Underside of a spraying drone's nose: it shields a circuit board from splashes and carries a small camera. 300 a year.

- Datum: u along the frame, w up from the beams' mid-height, y from the centreline. The frame slopes down 10° towards the front.
- A crossbeam closes the back; its front face is at u 405.
- The deck's underside is at w 30, with M4 threads for this part at (440, ±92), screwed from below.
- The nose cover's rim runs at w 33 back to front as far as u 434, then falls in a straight line that would reach 13 at u 550. The cover ends just short of that, at about u 546. Half width of the cover at its rim: 192 at u 410, 187 at 452, 170 at 498.
- The board hangs under the deck, u 418 to 478, y ±70, with plugs and cables below it.
- Camera bracket underneath: two M3 at u 462 and 478. Its cable needs a 14 mm hole at u 428.
- Sun, rain, spray mist. Water that gets in must get out.

The tray is a weather shield with little load, so it is a 2.5 mm shell, injection moulded in ASA, which stands up to sunlight.

Its floor lies at w −42, which leaves depth for plugs and cables under the board. The upper edge follows the cover's rim. In plan the tray is 380 mm wide at the back, slightly narrower than the cover, so rain drips off outside it. The side walls lean in strongly towards the floor and release easily from the mould.

Two wells rise from the floor to the deck's underside. The M4 screws therefore clamp plastic against metal and don't pull on a free span. The back is cut open where the crossbeam closes it.

The floor has the two camera holes and the 14 mm cable way. Because the frame slopes forward, the two 4 mm drains sit at u 511, y ±50, just behind the front wall. Inside corners are rounded to 1.2 mm.

The model, in build123d:

```python
"""Front tray."""

from collections import defaultdict, namedtuple
from functools import cache
from math import acos, radians, sin, tan
from build123d import *

SHUT_OFF = 3
CLEAR = {3: 3.4, 4: 4.5, 5: 5.5, 6: 6.6, 8: 8.4}
BEAM_H = 60
BEAM_TOP = BEAM_H / 2
DECK_T = 3
DECK_TOP = BEAM_TOP + DECK_T
SHELL = 2.5
SHELL_FILLET = 1.2
NOSE_RIM = ((100, DECK_TOP), (434, DECK_TOP), (550, 13), (660, 13))
NOSE_TRAY_PLAN, NOSE_FLOOR = ((407, 190, 5), (455, 184, 60), (505, 160, 40), (541, 95, 20)), -42
NOSE_TRAY_WELL = (440, 92)
NOSE_DRAIN, NOSE_DRAIN_D = (511, 50), 4  # at the lowest edge of the tray's floor
CAMERA_U = 470
CUT, KEEP = Mode.SUBTRACT, Mode.INTERSECT
X, Y, Z = Vector(1, 0, 0), Vector(0, 1, 0), Vector(0, 0, 1)
HERE = Location()
Bore = namedtuple("Bore", "at along d depth kind", defaults=("drill",))  # kind: drill, ream, tap or blind


def point(frame, *at):
    return (frame * Pos(Vector(*at))).position


def way(frame, direction):
    return point(frame, direction) - frame.position


def rect(x0, x1, y0, y1, r=0):
    return [(x0, y0, r), (x1, y0, r), (x1, y1, r), (x0, y1, r)]


def both_y(half):
    return [*half, *((p[0], -p[1], *p[2:]) for p in reversed(half))]


def corners_of(corners):
    """Each corner of an outline with the ways to its neighbours and its radius."""
    spots = [Vector(c[0], c[1]) for c in corners]
    for k, c in enumerate(corners):
        yield spots[k], (spots[k - 1] - spots[k]).normalized(), (spots[(k + 1) % len(spots)] - spots[k]).normalized(), c[2] if len(c) > 2 else 0


def inset(corners, by):
    """The outline with every side moved inward."""
    turn = 1 if sum(a[0] * b[1] - a[1] * b[0] for a, b in zip(corners, [*corners[1:], corners[0]])) > 0 else -1
    moved = []
    for p, back, on, r in corners_of(corners):
        n0, n1 = Z.cross(-back) * turn, Z.cross(on) * turn
        q = p + (n0 + n1) * (by / (1 + n0.dot(n1)))
        moved.append((q.X, q.Y, r and max(r - by * (1 if on.cross(back).Z * turn > 0 else -1), 0.5)))
    return moved


def sketch(corners, axis="z", level=0):
    """A face from corners (a, b) or (a, b, radius): (x, y) across z, (x, z) across y, (y, z) across x."""
    lift = lambda p: Vector({"z": (p.X, p.Y, level), "y": (p.X, level, p.Y), "x": (level, p.X, p.Y)}[axis])
    bends = []
    for p, back, on, r in corners_of(corners):
        half = acos(max(-1, back.dot(on))) / 2
        bends.append([lift(q) for q in ((p + back * (r / tan(half)), p + (back + on).normalized() * (r / sin(half) - r), p + on * (r / tan(half))) if r else (p,))])
    edges = []
    for bend, following in zip(bends, bends[1:] + bends[:1]):
        if len(bend) == 3:
            edges.append(Edge.make_three_point_arc(*bend))
        if (following[0] - bend[-1]).length > 1e-6:
            edges.append(Edge.make_line(bend[-1], following[0]))
    return Face(Wire(edges))


def tiers(rows, axis="z", mode=Mode.ADD, at=HERE):
    """A ruled loft through (level, outline) rows."""
    loft([at * sketch(corners, axis, level) for level, corners in rows], ruled=True, mode=mode)


def pad(corners, axis, start, end, mode=Mode.ADD, draft=0, at=HERE):
    """An extrusion, narrowing by its draft from start to end."""
    if draft:
        tiers([(start, corners), (end, inset(corners, abs(end - start) * tan(radians(draft))))], axis, mode, at)
    else:
        extrude(at * sketch(corners, axis, min(start, end)), abs(end - start), dir=way(at, {"x": X, "y": Y, "z": Z}[axis]), mode=mode)


def block(x0, x1, y0, y1, z0, z1, r=0, mode=Mode.ADD, draft=0, at=HERE):
    pad(rect(x0, x1, y0, y1, r), "z", z0, z1, mode, draft, at)


def turned(profile, origin=(0, 0, 0), along=Z, mode=Mode.ADD, at=HERE):
    """A revolve of corners (radius, height) about an axis."""
    place = at * Plane(origin=origin, z_dir=along).location
    revolve(place * sketch(profile, "y"), Axis(place.position, way(place, Z)), mode=mode)


def rod(origin, along, d, length, mode=Mode.ADD, draft=0, at=HERE):
    turned([(0, 0), (d / 2, 0), (d / 2 - length * tan(radians(draft)), length), (0, length)], origin, along, mode, at)


def drill(bores):
    add([Solid.make_cylinder(b.d / 2, b.depth, Plane(origin=b.at, z_dir=b.along)) for b in bores], mode=CUT)


def inside_corners(shape, angle=45):
    """The edges at which two faces meet in a hollow, and turn by more than that angle."""
    beside = defaultdict(list)
    for face in shape.faces():
        for edge in face.edges():
            beside[edge].append(face)
    normals = {edge: [face.normal_at(edge @ 0.5) for face in faces] for edge, faces in beside.items() if len(faces) == 2}
    return ShapeList(edge for edge, (a, b) in normals.items() if a.get_angle(b) > angle and a.cross(b).dot(edge % 0.5) < 0)


def under(rim, depth=300):
    """The outline of all that lies under a rim line (over it, with a negative depth)."""
    return [*rim, (rim[-1][0], -depth), (rim[0][0], -depth)]


@cache
def front_tray_skin(wall):
    floor = [(u - (u - 407) * 0.2 + 2, y - 16, r) for u, y, r in NOSE_TRAY_PLAN]
    with BuildPart() as skin:
        tiers([(40, inset(both_y(NOSE_TRAY_PLAN), wall - 0.5)), (10, inset(both_y(NOSE_TRAY_PLAN), wall)), (NOSE_FLOOR + wall, inset(both_y(floor), wall * 0.8))])
        for u, y in both_y([NOSE_TRAY_WELL]):
            rod((u, y, BEAM_TOP - SHELL + wall), -Z, 10 + 2 * wall, 90, CUT, -2)
    return skin.part


CAMERA_SCREW_U = 8
CAMERA_WAY_U, CAMERA_WAY_D = 428, 14


def tray_back(mode):
    """The side of the front tray that the crossbeam closes."""
    block(390, 413, -168, 168, NOSE_FLOOR + 12, 50, mode=mode, draft=-SHUT_OFF)


with BuildPart() as tray:
    add(front_tray_skin(0))
    add(front_tray_skin(SHELL), mode=CUT)
    fillet(inside_corners(tray.part), SHELL_FILLET)
    pad(under(NOSE_RIM), "y", -250, 250, KEEP)
    tray_back(CUT)
    drill([*(Bore((CAMERA_U + k * CAMERA_SCREW_U, 0, NOSE_FLOOR), Z, CLEAR[3], 3) for k in (-1, 1)), Bore((CAMERA_WAY_U, 0, NOSE_FLOOR), Z, CAMERA_WAY_D, 3),
           *(Bore((*p, BEAM_TOP), -Z, CLEAR[4], 3) for p in both_y([NOSE_TRAY_WELL])), *(Bore((*p, NOSE_FLOOR), Z, NOSE_DRAIN_D, 3) for p in both_y([NOSE_DRAIN]))])

result = tray.part
```
